A steered rover wheel hangs in this fork. Axes start on the steering axis at the fork's top face: x toward the axle, z down, y right-handed (mm).

- Spindle flange above, 80 across, bore 16: four M8 on a 58 circle at 45 degrees; 6 mm dowels at x ±29.
- Axle along y at x 70, z 238. Its end blocks are 214 apart outside, each with two M10 screws at ±15 in x, and rest under 6 mm pins 19 above the axle.
- Tyre 400 by 124.
- A 7 mm cable comes down the spindle to a 16 mm socket on the +y side, 45 above the axle. The wheel's lead leaves the axle on that side, and the wheel must drop out with it.
- A guard holds the cable under the crown with three M4 screws, at x 0, y −14 and at x ±8.75, y 33. A cover over the wheel's plug takes two M4 screws in the +y leg, at x 52, z 189 and at x 88, z 215.5.
- An 8 mm pin above, on a 48 radius at −x, must stop the fork at ±98 degrees.
- Loads: 1,320 N down, 1,050 N sideways at the ground.
- Mud; 40 a year.

Side load decides the section. At the ground, 438 mm below the crown, 1,050 N makes 460 N m, half for each leg; the weight adds about 47. The plate is 78 by 10 mm, less an 8 mm hole for a stop pin. That gives 277 N m / 1,170 mm³ = 237 MPa, so S355 with its 355 MPa suits.

One laser-cut strip with four 45 degree bends replaces a welded fork. The sloping shoulders pass round the tyre, and the legs are raked to reach the axle 70 mm aside. Holes are drilled after bending, in a jig, so that both legs line up.

The +y leg is slit 9 mm wide from the axle to its end, which lets the wheel drop with its lead. The crown's cable slot has its lower edge rounded to 2 mm, as the cable bends round it. One dowel has a hole, the other a slot. Two 8 mm stop pins are pressed into the crown. Zinc plating keeps rust off.

The model, in OpenSCAD:

```openscad
// Fork A.

$fn = 96;
eps = 0.01;

// clearance holes
CLEAR_8 = 9;
CLEAR_10 = 11;
TIGHT = 0.02;
DOWEL_TRAVEL = 1;  // each way, in the slot that takes the second dowel pin of a pair
CROWN_Z = 438;
CROWN_PCD = 58;
// stop pins meet OVERRUN degrees past a joint's range
STEER_RANGE = 95;
OVERRUN = 3;
STEER_STOP_R = 48;
STEER_STOP_D = 8;
FORK_W = 78;
FORK_T = 10;
FORK_BEND = 12;
FORK_GAP = 214;
FORK_SHOULDER = 52;
FORK_TAIL = 30;
TRAIL = 70;
AXLE_Z = 200;
AXLE_BLOCK = [50, 32];
AXLE_BOLT_PITCH = 30;
AXLE_LOOP = 45;
WHEEL_CABLE_HOLE = 9;
WHEEL_SOCKET_D = 16;
CROWN_SLOT = 18;
CABLE_WAY_R = 2;
GUARD_W = 26;
GUARD_START = -22;

function polar(radius, angle) = [radius * cos(angle), radius * sin(angle)];

function circle_of(d, count, start = 0) =
    [for (i = [0 : count - 1]) polar(d / 2, start + 360 * i / count)];

// The points and their mirror images on the other side.
function both(points) = [for (p = points, k = [1, -1]) [p[0], k * p[1]]];

function k_factor(thickness, radius) = radius <= thickness ? 0.38 : 0.43;

function allowance(thickness, radius, angle) =
    angle * PI / 180 * (radius + k_factor(thickness, radius) * thickness);

CROWN_PINS = circle_of(CROWN_PCD, 2);
CROWN_STOPS = both([polar(STEER_STOP_R,
    180 - STEER_RANGE - OVERRUN - 2 * asin(STEER_STOP_D / 2 / STEER_STOP_R))]);
GUARD_BOLTS = [
    [0, GUARD_START + 8],
    for (e = [1, -1]) [e * (GUARD_W + WHEEL_CABLE_HOLE) / 4, 33]
];
FORK_HALF = FORK_GAP / 2 + FORK_T;

// Where the bends and the axle lie in the flat, from the middle of the crown
zone = allowance(FORK_T, FORK_BEND, 45);
back = (FORK_BEND + FORK_T) * tan(45 / 2);
crown_end = FORK_HALF - FORK_SHOULDER - back;
shoulder_start = crown_end + zone;
shoulder_end = shoulder_start + FORK_SHOULDER * sqrt(2) - 2 * back;
leg_start = shoulder_end + zone;
FORK_AXLE = leg_start + CROWN_Z - FORK_SHOULDER - AXLE_Z - back;
end = FORK_AXLE + FORK_TAIL;

// The legs are raked toward +x.
half = FORK_W / 2;
drop = CROWN_Z - AXLE_Z;
knee = TRAIL * FORK_SHOULDER / drop;
slope = (TRAIL - knee) / (FORK_AXLE - leg_start);
function rake(y) = knee + slope * (y - leg_start);
END_R = 4;

AXLE_BOX_BOLTS = [[-18, AXLE_LOOP + 4], [18, AXLE_LOOP / 2]];  // for the cover over the wheel's plug: from the axle, along x and upward
FORK_TIE_HOLES = [for (x = [-4, 54]) [x, 140]];  // for cable ties: from the steering axis, above the axle
FORK_SHOULDER_HOLES = [for (x = [-22, 32]) [x, 28]];  // from the steering axis, down the shoulder

module drill(d, z0, z1, at = [[0, 0]]) {
    for (p = at)
        translate([p[0], p[1], z0 - eps])
            cylinder(d = d, h = z1 - z0 + 2 * eps);
}

// x goes up, y goes along x, and z goes along y
module along_y() {
    rotate([0, -90, -90]) children();
}

// For second dowel pins: the slot is as wide as a sliding hole and points to the first pin, so that their pitch is free.
module dowel_slot(d, place, first) {
    translate([place[0], place[1], -eps])
        rotate(atan2(place[1] - first[1], place[0] - first[0]))
            linear_extrude(FORK_T + 2 * eps)
                hull()
                    for (e = [1, -1])
                        translate([e * DOWEL_TRAVEL, 0]) circle(d = d + TIGHT);
}

// Half the section of the cable way, rounded at the underside of the crown
module cable_way_section() {
    r = WHEEL_CABLE_HOLE / 2;
    difference() {
        translate([0, -eps]) square([r + CABLE_WAY_R, FORK_T + 2 * eps]);
        translate([r, -1]) square([CABLE_WAY_R + 1, FORK_T - CABLE_WAY_R + 1]);
        translate([r + CABLE_WAY_R, FORK_T - CABLE_WAY_R]) circle(CABLE_WAY_R);
    }
}

// through the crown; the wheel's cable bends round its edge
module cable_way() {
    for (y = [0, CROWN_SLOT])
        translate([0, y, 0]) rotate_extrude() cable_way_section();
    translate([0, CROWN_SLOT, 0])
        rotate([90, 0, 0])
            linear_extrude(CROWN_SLOT) {
                cable_way_section();
                mirror([1, 0]) cable_way_section();
            }
}

// One side of the flat fork, from the first bend to the end of the leg
module flat_side(slit) {
    inset = END_R * sqrt(1 + slope * slope);
    difference() {
        union() {
            polygon([
                [-half, crown_end], [half, crown_end],
                [half, shoulder_start], [knee + half, shoulder_end],
                [knee + half, leg_start], [knee - half, leg_start],
                [knee - half, shoulder_end], [-half, shoulder_start]
            ]);
            hull() {
                translate([knee - half, leg_start - eps]) square([FORK_W, eps]);
                for (e = [1, -1])
                    translate([rake(end - END_R) + e * (half - inset), end - END_R])
                        circle(END_R);
            }
        }
        if (slit)
            hull()
                for (y = [FORK_AXLE, end + FORK_TAIL])
                    translate([TRAIL, y]) circle(d = WHEEL_CABLE_HOLE);
    }
}

module strip(a, b, slit) {
    linear_extrude(FORK_T)
        intersection() {
            flat_side(slit);
            translate([-500, a - eps]) square([1000, b - a + 2 * eps]);
        }
}

// A bend that starts at y, with the flat beyond it folded up
module folded(y, x) {
    translate([x - half, y, FORK_T + FORK_BEND])
        rotate([90, 0, 90])
            rotate([0, 0, -90])
                rotate_extrude(angle = 45)
                    translate([FORK_BEND, 0]) square([FORK_T, FORK_W]);
    translate([0, y, FORK_T + FORK_BEND])
        rotate([45, 0, 0])
            translate([0, -y - zone, -FORK_T - FORK_BEND])
                children();
}

module side(slit) {
    folded(crown_end, 0) {
        union() {
            strip(shoulder_start, shoulder_end, slit);
            folded(shoulder_end, knee)
                strip(leg_start, end, slit);
        }
    }
}

module shoulder_holes() {
    translate([0, FORK_HALF - FORK_SHOULDER, 0])
        rotate([45, 0, 0])
            drill(4.5, 0, FORK_T, FORK_SHOULDER_HOLES);
}

difference() {
    union() {
        translate([-half, -crown_end - eps, 0])
            cube([FORK_W, 2 * (crown_end + eps), FORK_T]);
        side(true);  // The inner leg is slit, so that the wheel drops out with its lead.
        mirror([0, 1, 0]) side(false);
    }

    cable_way();
    drill(CLEAR_8, 0, FORK_T, circle_of(CROWN_PCD, 4, 45));
    drill(6 + TIGHT, 0, FORK_T, [CROWN_PINS[0]]);
    dowel_slot(6, CROWN_PINS[1], CROWN_PINS[0]);
    drill(STEER_STOP_D - TIGHT, 0, FORK_T, CROWN_STOPS);
    drill(4, 0, FORK_T, GUARD_BOLTS);

    along_y() {
        drill(6 - TIGHT, -FORK_HALF, FORK_HALF, [[drop - AXLE_BLOCK[1] / 2 - 3, TRAIL]]);  // the axle blocks stop on these pins
        drill(CLEAR_10, -FORK_HALF, FORK_HALF,
            [for (e = [1, -1]) [drop, TRAIL + e * AXLE_BOLT_PITCH / 2]]);
        drill(WHEEL_SOCKET_D + 0.2, FORK_GAP / 2, FORK_HALF, [[drop - AXLE_LOOP, TRAIL]]);
        drill(4, FORK_GAP / 2, FORK_HALF,
            [for (p = AXLE_BOX_BOLTS) [drop - p[1], TRAIL + p[0]]]);
        drill(4.5, -FORK_HALF, FORK_HALF,
            [for (p = FORK_TIE_HOLES) [drop - p[1], p[0]]]);
    }

    shoulder_holes();
    mirror([0, 1, 0]) shoulder_holes();
}
```
